- Job: a wedge, pushed in by screw heads, that spreads a slit ring against a hub and closes another on a shaft.
- Datum: the unit's mid-plane. The slit rings' cones run from 8.5 to 1 mm out, at 10 degrees to the axis: the outer from 63.4 to 60.8 mm across, the inner from 41.6 to 44.2.
- Screws: 14 M6, evenly spaced on a 52.5 mm circle. Heads bear over 9.4 mm diameter, 10 mm out, with 12.4 kN each.
- Travel: 0.5 to 0.8 mm inwards. An opposite wedge comes to 0.7 mm from the mid-plane; they must never touch.
- Room: between a 40 mm shaft and a 65 mm bore.
- Release: stuck cones may need a 66 kN pull from the front, with some screws taken out.
- Dry, dusty, oiled. 3,000 a year.

This is a closed ring, because the slit rings press on it from both sides and it must carry whatever doesn't balance. It is 8.5 mm wide, so its nose stops at least 0.7 mm short of the mid-plane and 1.4 mm stays between the wedges. The height falls from 10.9 to 8.4 mm.

Eleven holes are 6.4 mm and leave 1.0 mm of wall at the nose, before its edges are broken. The fillet under an M6 socket head may be 6.8 mm across and would ride on the edge of a sharp mouth. So the mouths are chamfered to 7 mm, which leaves a seat of 31 mm² at about 400 MPa. For the pull, separate M8 threads won't fit in the 5.3 mm between holes. So three holes carry M8 at the mouth, over a 6.8 mm core that passes the M6. The thread stops 5.3 mm deep, with 0.8 mm of wall; run to the nose, it would leave 0.2 mm. The price is a head seat of only 19 mm² there, at about 650 MPa, near yield.

Tempered 42CrMo4 tube is turned, then drilled and tapped, with no hardening or grinding afterwards. A short cylindrical rim gives the jaws a hold.

The model, in build123d:

```python
"""Front thrust ring."""

from math import radians, tan
from build123d import *

SHAFT_D = 40  # the unit's shaft, 40 h9; this ring's own bore is 41.6
HUB_BORE = 65  # the unit's hub bore, 65 H9; this ring is 63.4 outside
RING_WIDTH = 17
EDGE_WALL = 0.8  # the slit rings' wall at their edges, on the nominal 40 and 65
EDGE_BREAK = 0.3
CONE_ANGLE = 10  # a side: releases itself, and leaves 0.8 of wall beside the holes
STACK_WIDTH = 20
THRUST_WIDTH = 8.5  # leaves 3 between the noses, and 1.4 or more when clamped
RIM_WIDTH = 1.5
RIM_CHAMFER = 0.5
CLEARANCE_D = 6.4  # ISO 273 fine
MOUTH_D = 7  # chamfered, to clear the fillet under a screw head, up to 6.8 across
REMOVAL_D = 8
REMOVAL_DEPTH = 5.3
REMOVAL_CORE = 6.8
SCREW_COUNT = 14
SILVER_PLACES = (1, 6, 10)
SLOPE = tan(radians(CONE_ANGLE))
SCREW_R = (SHAFT_D + HUB_BORE) / 4
BLACK_PLACES = [k for k in range(SCREW_COUNT) if k not in SILVER_PLACES]
EDGE_HALF = (HUB_BORE - SHAFT_D) / 4 - EDGE_WALL
RIM_HALF = EDGE_HALF + SLOPE * ((STACK_WIDTH - RING_WIDTH) / 2 - RIM_WIDTH)
NOSE_HALF = RIM_HALF - SLOPE * (THRUST_WIDTH - RIM_WIDTH)


def screw_places(places):
    circle = PolarLocations(SCREW_R, SCREW_COUNT, rotate=False).locations
    return [circle[k] for k in places]


def thrust_blank():
    """A closed wedge ring, its wide face on z = 0 and its nose below."""
    with BuildPart() as blank:
        with BuildSketch(Plane.XZ) as section:
            with Locations((SCREW_R, 0)):
                Polygon((-RIM_HALF, 0), (-RIM_HALF, -RIM_WIDTH), (-NOSE_HALF, -THRUST_WIDTH),
                        (NOSE_HALF, -THRUST_WIDTH), (RIM_HALF, -RIM_WIDTH), (RIM_HALF, 0), align=None)
            chamfer(section.vertices().group_by(Axis.Y)[-1], RIM_CHAMFER)
            chamfer(section.vertices().group_by(Axis.Y)[0], EDGE_BREAK)
        revolve(axis=Axis.Z)
    return blank.part


with BuildPart() as ring:
    add(thrust_blank())
    with Locations(*screw_places(BLACK_PLACES)):
        CounterSinkHole(CLEARANCE_D / 2, MOUTH_D / 2, counter_sink_angle=90)
    with Locations(*screw_places(SILVER_PLACES)):
        CounterBoreHole(REMOVAL_CORE / 2, REMOVAL_D / 2, REMOVAL_DEPTH)  # the M6 passes through the M8's core

result = ring.part
```
